A lit, cloud-shaped sign on an ice cream kiosk has a flat opal acrylic face with raised pink decoration, and one more accent is wanted low on its right side. It should read as a streak running up to the right, beside a longer streak that already crosses the face and stands 15 mm proud. From the sign's origin (x right, z up, in mm), the free area has its corners at (−20, −138), (283, −84), (322, −50), (342, 20), (262, 12) and (−20, −100); the last two lie on the longer streak's lower edge. It carries only its own weight, indoors, and must not come off when the sign is wiped. 200 signs are built a year.

Since the face is acrylic, I make the streak from acrylic too: solvent cement then joins like to like, and no screw shows on a lit sign. Cast sheet in pink needs no paint, and a laser leaves its edges clean enough to show. It also leaves them under stress, and the cement would craze them, so the cut streak is first annealed at 80 °C for about 5 hours and cooled slowly.

The shape is a slim triangle with sides of about 335, 288 and 76 mm before its corners are rounded. It starts in a point at the left and widens to the right, so it seems to sweep upwards. Its long upper edge runs nearly parallel to the neighbouring streak, some 19 to 20 mm away, and the two read as a pair. The lower right corner stays about 15 mm inside the sign's edge.

I take 15 mm sheet so that both streaks stand equally proud. The corners are rounded by 2 mm, since a sharp acrylic point chips and catches the cleaning cloth.

The part in CadQuery (millimetres):

```python
"""Short ribbon."""

import cadquery as cq

RELIEF_T = 15
RIBBONS = [[(-250, -191), (262, 12), (-232, -116)], [(10, -108), (293, -56), (322, 14)]]

points = RIBBONS[1]
r = 2

result = (
    cq.Workplane("XZ")
    .polyline(points)
    .close()
    .extrude(RELIEF_T)
    .edges("|Y")
    .fillet(r)
)
```
